Cross wall in an RF box. It carries two capacitor drives and keeps the field from the electronics behind.

- Datum: x centre, z from the box's underside; rear face at y 230 (mm).
- Box inside: x ±108, z 2 to 138; up to z 18 the floor's upturned side flanges narrow it to x ±106. M3 screws at y 219: floor x ±30, ±90; sides z 45, 115; top x 35. Three more on top at (81, 218), (-11, 206) and (15, 206).
- Two NEMA 17 motors behind, axes (-48, 100) and (48, 40), 0.33 N·m.
- Potentiometers, 10 mm bushings: (-48, 64), (48, 76).
- M4 posts in front, carrying 0.7 kg capacitors: (-80 and -16, 82 and 118), (16 and 80, 58).
- Input insulator, 12 mm: (80, 111). Sensor tube, M4: (26 and 97, 111).
- Filter, eight pins at 4 mm pitch: centre (-4, 44), M3 at ±23.
- Fan filter under the lid: x 2, y 196, M3 at ±13; socket 13 x 9 faces up.
- Switch bracket, M3: (-80, 94 and 106).
- 200 a year.

One earthed sheet holds motors, potentiometers and posts, so their places come from a single laser cut. It is 2 mm 5052, with four flanges bent 18 mm forward.

- The flanges stiffen the wall and take the screws to floor, sides and lid through clinch nuts. The side flanges stop at z 122, so that the lid can spring over them.
- The motor pilots sit in 22.3 mm holes, which centre the shafts. The M3 holes on the 31 mm square are 3.4 mm.
- The filter's pins pass a slot of 35 x 6 mm, which the filter's earthed plate covers.
- A tongue 40 mm wide reaches forward from the top flange to y 188 and carries the fan filter. Its screws are countersunk, so the lid lies flat on it.
- The input insulator has a 12.3 mm hole.
- A clear conversion coat keeps the flanges conducting to the box.

The part in build123d (millimetres):

```python
"""Partition."""

from build123d import *

WIDTH = 220
HEIGHT = 140
SHEET = 2
GAP = 0.5  # from the top and floor flanges to the side bends, and round the fan filter's socket
SIDE = WIDTH / 2
INNER_X = SIDE - SHEET
INNER_Z = HEIGHT - SHEET
WALL_X = INNER_X - 2 * SHEET  # flat of the rear wall and the partition
FLANGE, FLANGE_HOLE = 18, 11
M3_CLEAR = 3.4
M4_CLEAR = 4.5
SINK = 6.3
CLINCH = {3: (4.2, 6.3, 1.5), 4: (5.4, 7.9, 2), 5: (6.4, 8.7, 2)}  # thread: shank, body, height
PARTITION_Y = 230  # its rear face
SEAM_Y = PARTITION_Y - FLANGE_HOLE
SEAM_HEIGHTS = (45, 115)
PARTITION_TOP, BAR_AT = (35, SEAM_Y), (81, SEAM_Y - 1)  # lid screws (x, y); the second also holds a bar on top of the lid
TUNE, LOAD = (-48, 100), (48, 40)  # capacitor axes (x, z)
POST_X = 32
POST_Z = 18
TUNE_POSTS = [(TUNE[0] + s * POST_X, TUNE[1] + t * POST_Z) for s in (-1, 1) for t in (-1, 1)]
LOAD_POSTS = [(LOAD[0] + s * POST_X, LOAD[1] + POST_Z) for s in (-1, 1)]
INPUT = (80, 111)
SLEEVE = 12
MOTOR_PITCH = 31
MOTOR_PILOT = 22
MODULE = 1
PINION_TEETH = 24
GEAR_TEETH = 48
CENTRES = MODULE * (PINION_TEETH + GEAR_TEETH) / 2
POTS = [(TUNE[0], TUNE[1] - CENTRES), (LOAD[0], LOAD[1] + CENTRES)]
BUSHING_HOLE = 10.2
SHIELD_AT = (INPUT[0] - 18.5, INPUT[1])
SHIELD_SCREWS = [(SHIELD_AT[0] + s * 35.5, SHIELD_AT[1]) for s in (-1, 1)]
FILTER, FILTER_WAYS, FAN_FILTER, FAN_WAYS, FILTER_PIN = (-4, 44), 8, (2, 196), 3, 4  # in the partition, and under the cover
FAN_SOCKET = (13, 9, 7)
FILTER_PITCH = {ways: ways * FILTER_PIN + 14 for ways in (FILTER_WAYS, FAN_WAYS)}
SIDE_SWITCH_X = -91


def square(centre, pitch):
    return [(centre[0] + s * pitch / 2, centre[1] + t * pitch / 2) for t in (-1, 1) for s in (-1, 1)]


PARTITION_FEET = [(x, SEAM_Y) for x in (-90, -30, 30, 90)]
SIDE_SWITCH_FEET = [(SIDE_SWITCH_X + FLANGE_HOLE, TUNE[1] + z) for z in (-6, 6)]
MOTOR_SCREWS = square(TUNE, MOTOR_PITCH) + square(LOAD, MOTOR_PITCH)
FILTER_SCREWS, FAN_FILTER_SCREWS = ([(u + s * FILTER_PITCH[ways] / 2, v) for s in (-1, 1)] for (u, v), ways in ((FILTER, FILTER_WAYS), (FAN_FILTER, FAN_WAYS)))
LEDGE_SCREWS = [(x, y + 10) for x, y in FAN_FILTER_SCREWS]


def at_x(x):
    """A plane across x; its coordinates are (y, z)."""
    return Plane.YZ.offset(x)


def at_y(y):
    """A plane across y that faces the front; its coordinates are (x, z)."""
    return Plane.XZ.offset(-y)


def at_z(z):
    return Plane.XY.offset(z)


def folded(across, span, corners, thick=SHEET):
    """Sheet folded round the given outside corners, anticlockwise, over a span along the bends."""
    start, end = across(span[0]), across(span[1])
    points, here = [Vector(corner) for corner in corners], corners[0]
    with BuildPart() as sheet:
        with BuildSketch(start):
            with BuildLine():
                for before, corner, after in zip(points, points[1:], points[2:]):
                    leg = Line(here, corner + (before - corner).normalized() * 2 * thick)
                    here = corner + (after - corner).normalized() * 2 * thick
                    TangentArc(leg @ 1, here, tangent=leg % 1)
                Line(here, points[-1])
                offset(amount=thick, side=Side.LEFT)
            make_face()
        extrude(amount=span[1] - span[0], dir=end.origin - start.origin)
    return sheet.part


def punches(plane, centres, diameter, reach=SHEET):
    """Round holes through a sheet that has one face on the plane."""
    with BuildPart() as tools:
        with BuildSketch(plane), Locations(*centres):
            Circle(diameter / 2)
        extrude(amount=reach, both=True)
    return tools.part


def wall_flanges(y, foot, ledge):
    """The side and top flanges of a cross wall whose rear face is at y."""
    with BuildPart() as flanges:
        top = SEAM_HEIGHTS[1] + 7  # above this the cover is free to spring over the wall
        add(folded(at_z, (foot, top), [(INNER_X, y - FLANGE), (INNER_X, y), (-INNER_X, y), (-INNER_X, y - FLANGE)]))
        add(folded(at_x, (GAP - WALL_X, WALL_X - GAP), [(y, foot), (y, INNER_Z), (y - ledge, INNER_Z)]))
        add(punches(at_x(0), [(y - FLANGE_HOLE, z) for z in SEAM_HEIGHTS], CLINCH[3][0], SIDE), mode=Mode.SUBTRACT)
    return flanges.part


with BuildPart() as partition:
    add(wall_flanges(PARTITION_Y, FLANGE + 1, FLANGE))
    add(folded(at_x, (GAP - WALL_X, WALL_X - GAP), [(PARTITION_Y - FLANGE, SHEET), (PARTITION_Y, SHEET), (PARTITION_Y, HEIGHT / 2)]))
    add(punches(at_z(SHEET), PARTITION_FEET, CLINCH[3][0]), mode=Mode.SUBTRACT)
    with BuildSketch(at_z(INNER_Z - SHEET)), Locations((FAN_FILTER[0], FAN_FILTER[1] + 7)):  # ledge for the top fan's filter
        RectangleRounded(FILTER_PITCH[FAN_WAYS] + 14, 30, 4)
    extrude(amount=SHEET)
    add(punches(at_z(INNER_Z), [PARTITION_TOP, BAR_AT, *LEDGE_SCREWS], CLINCH[3][0]), mode=Mode.SUBTRACT)
    with Locations(at_z(INNER_Z)), Locations(*FAN_FILTER_SCREWS):
        CounterSinkHole(M3_CLEAR / 2, SINK / 2, SHEET, 90)
    with BuildSketch(at_z(INNER_Z - SHEET)), Locations(FAN_FILTER):
        RectangleRounded(FAN_SOCKET[0] + 2 * GAP, FAN_SOCKET[1] + 2 * GAP, 1)
    extrude(amount=SHEET, mode=Mode.SUBTRACT)
    with BuildSketch(at_y(PARTITION_Y)):
        for centres, diameter in (([TUNE, LOAD], MOTOR_PILOT + 0.3), (MOTOR_SCREWS + FILTER_SCREWS + SIDE_SWITCH_FEET, M3_CLEAR), (POTS, BUSHING_HOLE),
                                  (TUNE_POSTS + LOAD_POSTS, M4_CLEAR), (SHIELD_SCREWS, CLINCH[4][0]), ([INPUT], SLEEVE + 0.3)):
            with Locations(*centres):
                Circle(diameter / 2)
        with Locations(FILTER):
            SlotOverall(FILTER_WAYS * FILTER_PIN + 3, 6)
    extrude(amount=SHEET, mode=Mode.SUBTRACT)

result = partition.part
```
